- Closes the lock case of a costume handcuff, forms the second cheek beside the wrist and takes the key.
- Datum: bow pivot, x toward the chain.
- Back plate, 5.24 mm behind: cheek between radii 24.8 and 36.7 mm about (32, -3), case out to x = 90.3 and y = 17.3, with a level rim to rest on.
- Pins: 3.85 mm at (0, 0); 2.65 mm at (71.6, 5.3) and (82, -6.5). Turning shaft: 3.85 mm at (78.8, 10.8).
- Key at (73.3, -7.2): 5.1 mm barrel, bit 2 mm thick reaching 5 mm from the axis, entering toward -x. Once turned it must not come out.
- Bow: 3.04 mm thick, at mid-gap; guide it to 0.2 mm at (60.6, 13.2).
- Lock lever: turns on the shaft, 0.15 mm off the outer face. Stop it 67 degrees below x, where its flank is 1.8 mm from its centreline, 8 to 9 mm out.
- Sweat, skin contact. 400,000 a year.

Everything this plate does can be pierced or embossed in flat strip, so it is a plain blank of 1.21 mm DC01, chromed, with the back plate's outline.

The keyhole is a 7 mm circle, which leaves the barrel 0.95 mm all round. A notch 2.7 mm wide reaches 6 mm from the centre toward -x. The bit passes it with 0.35 mm a side, and is captive under the plate as soon as it turns.

Two bumps replace loose parts. A dimple 0.9 mm high on the inside faces the bow: (5.24 - 3.04) / 2 - 0.9 = 0.2 mm. A dome 0.8 mm high on the outside, at (85, 4.6), stands in the lock lever's way at the end of its turn.

The holes give each pin and the shaft 0.15 mm of play. The two pin holes in the case are only 2.8 mm, which leaves the rivets a shoulder to carry the plate.

The model, in FreeCAD:

```python
"""Front plate."""

import math

import FreeCAD as App
import Part
from FreeCAD import Vector

SHEET = 1.21  # 18 gauge: plates and levers
WRIST, WRIST_R, CHEEK_R = Vector(32, -3), 24.8, 36.7
TIP, TIP_R, TAPER_R = Vector(0, 0.8), 6.8, 50  # the cheek's free end
WAIST_R, WAIST_FROM = 43, -43  # the hollow between cheek and case
CASE_R, CASE_SIDE, CASE_CORNER, MOUTH_CORNER = 90.3, 17.3, 6.2, 3.5
KEYHOLE, WARD_WIDE, WARD_LONG, WARD_CORNER = 7, 2.7, 6, 0.3
BOW_AT, PAWL_AT, RELEASE_AT = (0, 0), (71.6, 5.3), (82, -6.5)
POST_AT = (73.3, -7.2)
CAM_AT = (78.8, 10.8)
DIMPLE_AT, DOME_AT, DOME = (60.6, 13.2), (85, 4.6), (2.05, 0.8)  # radius and height; the dome stops the lock lever
DIMPLE = (2.15, 0.9)  # one in each plate guides the bow, 0.2 off its face
FRONT_BUMPS = [
    (App.Placement(Vector(*DOME_AT, 0), App.Rotation()), DOME),
    (App.Placement(Vector(*DIMPLE_AT, SHEET), App.Rotation(Vector(1, 0, 0), 180)), DIMPLE),
]
BOW_TAIL_HOLE = 4
FRONT_TAIL_HOLE = 2.8
CAM_FRONT_HOLE = 4
FRONT_HOLES = [(BOW_AT, BOW_TAIL_HOLE), (PAWL_AT, FRONT_TAIL_HOLE), (RELEASE_AT, FRONT_TAIL_HOLE), (CAM_AT, CAM_FRONT_HOLE)]


def polar(r, angle):
    return Vector(r * math.cos(math.radians(angle)), r * math.sin(math.radians(angle)), 0)


def meet(a, r_a, b, r_b):
    """The point r_a from a and r_b from b, on the right of the way from a to b."""
    d = (b - a).Length
    way = (b - a).normalize()
    along = (r_a**2 - r_b**2 + d**2) / (2 * d)
    across = math.sqrt(r_a**2 - along**2)
    return a + way * along + Vector(way.y, -way.x, 0) * across


def radius_arc(start, end, r):
    """The short arc from start to end; it bulges to the left for r > 0, to the right for r < 0."""
    half = (end - start).Length / 2
    way = (end - start).normalize()
    rise = math.copysign(abs(r) - math.sqrt(r**2 - half**2), r)
    middle = (start + end) * 0.5 + Vector(-way.y, way.x, 0) * rise
    return Part.Arc(start, middle, end).toShape()


def emboss(r, high):
    """The bump over a sheet that lies on z = 0, and the dent under it."""
    centre = Vector(0, 0, SHEET + high - r)
    above = Part.makeBox(2 * r, 2 * r, r, Vector(-r, -r, SHEET))
    bump = Part.makeSphere(r, centre).common(above)
    dent = Part.makeSphere(r - SHEET, centre)
    return bump, dent


def plate_blank():
    """The cheek and the lock case, as both plates have them."""
    # the flank is a straight line that crosses between the tip and the wrist
    way = WRIST - TIP
    flank = math.degrees(math.atan2(way.y, way.x) + math.acos((TIP_R + WRIST_R) / way.Length))
    flank_top, flank_low = TIP + polar(TIP_R, flank), WRIST - polar(WRIST_R, flank)

    # the taper is a hollow arc that touches the tip and the cheek
    taper = meet(TIP, TIP_R + TAPER_R, WRIST, CHEEK_R + TAPER_R)
    taper_top = TIP + (taper - TIP).normalize() * TIP_R
    taper_low = WRIST + (taper - WRIST).normalize() * CHEEK_R

    cheek_end = WRIST + polar(CHEEK_R, WAIST_FROM)
    waist = WRIST + polar(CHEEK_R + WAIST_R, WAIST_FROM)
    case_low = meet(waist, WAIST_R, Vector(0, 0, 0), CASE_R)
    case_top = Vector(math.sqrt(CASE_R**2 - CASE_SIDE**2), CASE_SIDE, 0)
    mouth = Vector(WRIST.x + WRIST_R, CASE_SIDE, 0)
    mouth_low = Vector(mouth.x, WRIST.y, 0)

    def corner(shape, at):
        middle = Vector(at.x, at.y, SHEET / 2)
        return min(shape.Edges, key=lambda e: e.CenterOfMass.distanceToPoint(middle))

    outline = Part.Wire([
        Part.Arc(flank_top, TIP + Vector(0, TIP_R, 0), taper_top).toShape(),
        radius_arc(taper_top, taper_low, TAPER_R),
        radius_arc(taper_low, cheek_end, -CHEEK_R),
        radius_arc(cheek_end, case_low, WAIST_R),
        radius_arc(case_low, case_top, -CASE_R),
        Part.LineSegment(case_top, mouth).toShape(),
        Part.LineSegment(mouth, mouth_low).toShape(),
        radius_arc(mouth_low, flank_low, WRIST_R),
        Part.LineSegment(flank_low, flank_top).toShape(),
    ])
    blank = Part.Face(outline).extrude(Vector(0, 0, SHEET))
    blank = blank.makeFillet(CASE_CORNER, [corner(blank, case_low), corner(blank, case_top)])
    return blank.makeFillet(MOUTH_CORNER, [corner(blank, mouth)])


front = plate_blank()
for place, size in FRONT_BUMPS:
    bump, dent = emboss(*size)
    bump.Placement = place
    dent.Placement = place
    front = front.fuse(bump).cut(dent)

ward = Part.makeBox(WARD_LONG, WARD_WIDE, SHEET, Vector(POST_AT[0] - WARD_LONG, POST_AT[1] - WARD_WIDE / 2, 0))
upright = [e for e in ward.Edges if abs(e.tangentAt(e.FirstParameter).z) > 0.9]
ward = ward.makeFillet(WARD_CORNER, upright)
keyhole = Part.makeCylinder(KEYHOLE / 2, SHEET, Vector(*POST_AT, 0)).fuse(ward)
front = front.cut(keyhole)

for at, d in FRONT_HOLES:
    front = front.cut(Part.makeCylinder(d / 2, SHEET, Vector(*at, 0)))

result = front
Part.show(result)
```
